Close the rear of a round pyrometer case and carry its controls, 600 a year. Zero is the outer face, on the case axis. The case's end face is at 2.5 mm; its bore is 55 mm from 6.5 mm inward, for a 52 x 1.5 O-ring. A ring with a 56 mm lip clamps the rim and drags on it in turning; the case has a 2.2 mm notch, 2.5 mm deep, at the top. A display board sits behind on 2 mm spacers, with its M2.5 screws at (22.5, 1.5), (−22.5, 1.5), (13, −18) and (−9.5, −21.5), left and up. From it rise three key caps, 7 x 6.5 mm and 12.0 mm high, whose tops must lie 0.2 mm below the outer face; a display 38 x 13.5 mm and 8.5 mm high, centred 9.5 mm up; and a 3 mm lamp, 0.5 mm below centre. The keys are at (18, −9.5), (−16, −4.5) and (−14.5, −14.5), left and up. The display needs a 36 x 12 x 2 mm window. Caps, display and window have corners rounded to 1.5 mm. An M18 x 1 sight tube with a 16.9 mm collar comes through from behind, 13 mm below centre. A clear membrane 0.125 mm thick, glued to the outer face round the sight tube, seals keys, window and lamp.

The keys set the thickness: caps 12.0 mm high, less the 2 mm spacers, plus the 0.2 mm gap, make 10.2 mm. It is held to 0.05 mm, because an error goes straight into that gap.

I turn a 6061 disc first, then mill the openings. The rim is 58.6 mm, so the clamping lip overlaps it by 1.3 mm all round. The spigot is 54.9 mm, with a 52.6 mm groove that squeezes the O-ring by 20%. A pressed 2 mm pin at the top engages the case's notch and takes the ring's drag.

The display's pocket stops 3 mm from the outer face. There the window lies flush in a recess 2 mm deep, on a ledge 1 mm thick. Key openings are 8 x 7.5 mm, 0.5 mm clear all round, with 9 mm holes behind for the switches. The M18 thread is 8.5 mm deep, and a 17 mm hole goes on through the face. Four M2.5 holes hold the board. The plate is anodised black.

CAD program (FreeCAD, mm):

```python
"""Panel plate: z runs from the outer face into the case, x to the left, y up."""

import FreeCAD as App
import Part
from FreeCAD import Vector

PANEL_Y = 6.5
REAR_SEAM_Y = 22
CASE_BORE = 55
SPIGOT_L = 13
SEAL_W = 2  # grooves for cords of 1.5
M25 = (2.5, 0.45, 5.7)  # d, pitch, depth
SIGHT_DROP = 13
BODY_Y = REAR_SEAM_Y - SPIGOT_L
PILOT_D = 58.6
PILOT_L = 2.5
LEAD_IN = 1.5
LCD_AT, LAMP_AT, SIGHT_AT = (0, 9.5), (0, -0.5), (0, -SIGHT_DROP)
KEYS = {"set": (18, -9.5), "up": (-16, -4.5), "down": (-14.5, -14.5)}
KEY_HOLE = (8, 7.5, 2)
SWITCH_HOLE_D, LAMP_HOLE_D = 9, 4
LCD_HOLE = (38.6, 14.1, 1.7)
LCD_VIEW = (34, 10, 1.7)
REBATE = (36.4, 12.4, 1.7)
WINDOW_T = 2
PANEL_T, PANEL_WEB, PANEL_RIM, PANEL_SPIGOT_D = 10.2, 3, BODY_Y - PANEL_Y, CASE_BORE - 0.1
PANEL_PORT = (18, 1, 8.5)  # d, pitch, depth
PANEL_OUT = [  # d, z
    (PILOT_D - 2 * 0.2, 0),
    (PILOT_D, 0.2),
    (PILOT_D, PANEL_RIM),
    (PANEL_SPIGOT_D, PANEL_RIM),
    (PANEL_SPIGOT_D, PANEL_T - 0.3),
    (PANEL_SPIGOT_D - 2 * 0.3, PANEL_T),
]
PANEL_SEAL = (52.6, PANEL_RIM + PILOT_L + LEAD_IN, SEAL_W)  # d, start, width
PIN_HOLE_D = 1.98
PIN_DEPTH = 5
PIN_Z = PANEL_RIM + 1.2
PANEL_SCREWS = [(22.5, 1.5), (-22.5, 1.5), (13, -18), (-9.5, -21.5)]


def rounded_box(at, size, z, height):
    """Box centred on at, with rounded upright edges, from z up."""
    length, width, radius = size
    box = Part.makeBox(length, width, height, Vector(at[0] - length / 2, at[1] - width / 2, z))
    return box.makeFillet(radius, [e for e in box.Edges if e.BoundBox.ZLength > height / 2])


def bore(at, d, depth):
    """Cylinder from the panel's inner face toward its outer face."""
    return Part.makeCylinder(d / 2, depth, Vector(at[0], at[1], PANEL_T - depth))


corners = [Vector(d / 2, 0, z) for d, z in PANEL_OUT + [(0, PANEL_T), (0, 0)]]
profile = Part.Face(Part.makePolygon(corners + corners[:1]))
plate = profile.revolve(Vector(0, 0, 0), Vector(0, 0, 1), 360)

seal_d, seal_start, seal_width = PANEL_SEAL
groove = Part.makeCylinder(PILOT_D / 2, seal_width, Vector(0, 0, seal_start))
groove = groove.cut(Part.makeCylinder(seal_d / 2, seal_width, Vector(0, 0, seal_start)))

port_d, port_pitch, port_depth = PANEL_PORT
screw_d, screw_pitch, screw_depth = M25

cuts = [groove, rounded_box(LCD_AT, LCD_VIEW, 0, PANEL_WEB)]
cuts += [rounded_box(at, KEY_HOLE, 0, PANEL_WEB) for at in KEYS.values()]
cuts.append(rounded_box(LCD_AT, REBATE, 0, WINDOW_T))
cuts.append(rounded_box(LCD_AT, LCD_HOLE, PANEL_WEB, PANEL_T))
cuts += [bore(at, SWITCH_HOLE_D, PANEL_T - PANEL_WEB) for at in KEYS.values()]
cuts.append(bore(LAMP_AT, LAMP_HOLE_D, PANEL_T))
cuts.append(bore(SIGHT_AT, port_d - port_pitch, PANEL_T))
cuts.append(bore(SIGHT_AT, port_d, port_depth))
cuts += [bore(at, screw_d, screw_depth) for at in PANEL_SCREWS]
# the pin hole starts 1 outside the spigot
pin_bottom = Vector(0, PANEL_SPIGOT_D / 2 - PIN_DEPTH, PIN_Z)
cuts.append(Part.makeCylinder(PIN_HOLE_D / 2, PIN_DEPTH + 1, pin_bottom, Vector(0, 1, 0)))

for tool in cuts:
    plate = plate.cut(tool)

result = plate.removeSplitter()
Part.show(result)
```
